The upright of a lift's frame: it joins base and top plates 96 mm apart and carries the guide rail. Datum: front face, centre line, lower end.

- Rail: 42 mm wide, 94 mm long, M4 screws at y ±11.5, heights 28 and 68 mm, reaching 7 mm past the rail's back. The rail's back lies 1.5 mm behind the front face. Its reference edge, at y +21, must be located square to both ends.
- Both end plates: M4 screws at y −13, 0 and 13, reaching in 7 mm; 3 mm dowels at y ±21, 3.2 mm proud. All lie 5.5 mm behind the front face.
- Optional covers: M3 in each side, 6.4 mm behind the front face, 6.5 mm from each end.
- Bending in a jam: 18.8 N m, front to back.
- At most 13 mm deep and 60 mm wide.
- 300 a year.

The rail decides this piece. It lies in a recess 1.5 mm deep and 42.1 mm wide, pushed against the flank at y +21, so the 0.1 mm of play is all on the other side. Recess, flank and both ends are milled in one set-up, which makes them square to each other without adjustment.

I take 6061-T6, 11 × 50.8 mm, anodised. Behind the recess 9.5 mm remains. Across two rail holes the net width is about 42.8 mm, so 18.8 N m gives 6 × 18,800 / (42.8 × 9.5²) = 29 MPa, far below yield.

The rail's M4 threads run right through. At each end one dowel enters a round 3.02 mm hole and the other a slot 3.8 mm long, so small errors in dowel spacing cannot jam the joint.

The part in CadQuery (millimetres):

```python
"""Back plate."""

import math
import cadquery as cq

PITCH = {1.6: 0.35, 2.5: 0.45, 3: 0.5, 4: 0.7}
DRILL_POINT = 140
RUN_OUT = 3  # pitches of drilled hole under a blind thread
MOUTH = 0.3  # countersink of tapped and reamed holes
EDGE = 0.3  # broken edges
BACK_T, BACK_W, BACK_H = 11, 50.8, 96
FRAME_SCREW_Y = (-13, 0, 13)
FRAME_M = 4
FRAME_THREAD = 8.5
DOWEL_Y = 21
DOWEL_SLIP = 3.02
DOWEL_DEEP = 3.6
DOWEL_DRILL = 2.8
DOWEL_DRILL_DEEP, DOWEL_SLOT = DOWEL_DEEP + 0.55, 3.8  # one dowel of each pair stands in a slot
COVER_THREAD = 5
BACK_COVER_X, BACK_COVER_END = 6.4, 6.5
RAIL_W = 42
RAIL_RECESS = 1.5
RAIL_PLAY = 0.1  # all on the near side: the rail's reference edge lies against the far flank of its recess
RAIL_ROWS, RAIL_PITCH = 23, 40  # M4


def tap_drill(d):
    return round(d - PITCH[d], 2)


def drill_depth(d, thread):
    """Full-diameter depth of the drilled hole for a blind thread."""
    return thread + RUN_OUT * PITCH[d]


def point_length(d):
    return d / 2 / math.tan(math.radians(DRILL_POINT / 2))


def tapped_hole(d, thread):
    """A blind thread from z = 0 down: countersunk mouth, thread, drilled run-out and point."""
    r, core, deep = d / 2, tap_drill(d) / 2, drill_depth(d, thread)
    return (
        cq.Workplane("XZ")
        .polyline([(0, 0), (r + MOUTH, 0), (r, -MOUTH), (r, -thread), (core, -thread), (core, -deep), (0, -deep - point_length(2 * core))])
        .close()
        .revolve(360, (0, 0, 0), (0, 1, 0))
    )


def facing(direction, origin, x_dir):
    """A workplane on a face that looks along direction."""
    return cq.Workplane(cq.Plane(origin=origin, xDir=x_dir, normal=direction))


plate = (
    cq.Workplane("XY")
    .box(BACK_T, BACK_W, BACK_H, centered=(False, True, False))
    .faces("<X or >X")
    .edges()
    .chamfer(EDGE)
)
recess = (
    cq.Workplane("XY")
    .box(RAIL_RECESS, RAIL_W + RAIL_PLAY, BACK_H, centered=False)
    .translate((0, -RAIL_W / 2 - RAIL_PLAY, 0))
)
plate = (
    plate.cut(recess)
    .copyWorkplane(facing((-1, 0, 0), (RAIL_RECESS, 0, BACK_H / 2), (0, 1, 0)))
    .rarray(RAIL_ROWS, RAIL_PITCH, 2, 2)
    .cskHole(4, 4 + 2 * MOUTH, 90, depth=BACK_T)  # M4 through
)

for s, z in ((-1, 0), (1, BACK_H)):
    # local x runs along the plate's width
    end = facing((0, 0, s), (BACK_T / 2, 0, z), (0, 1, 0))
    screws = end.pushPoints([(y, 0) for y in FRAME_SCREW_Y]).eachpoint(tapped_hole(FRAME_M, FRAME_THREAD), True)
    plate = (
        plate.cut(screws)
        .copyWorkplane(end)
        .pushPoints([(-s * DOWEL_Y, 0)])
        .cskHole(DOWEL_SLIP, DOWEL_SLIP + 2 * MOUTH, 90, depth=DOWEL_DEEP)
        .pushPoints([(-s * DOWEL_Y, 0)])
        .hole(DOWEL_DRILL, DOWEL_DRILL_DEEP)
        .pushPoints([(s * DOWEL_Y, 0)])
        .slot2D(DOWEL_SLOT, DOWEL_SLIP)
        .cutBlind(-DOWEL_DEEP)
    )
    # local x runs up the plate
    side = facing((0, s, 0), (BACK_COVER_X, s * BACK_W / 2, 0), (0, 0, 1))
    cover_screws = side.pushPoints([(h, 0) for h in (BACK_COVER_END, BACK_H - BACK_COVER_END)]).eachpoint(tapped_hole(3, COVER_THREAD), True)
    plate = plate.cut(cover_screws)

result = plate
```
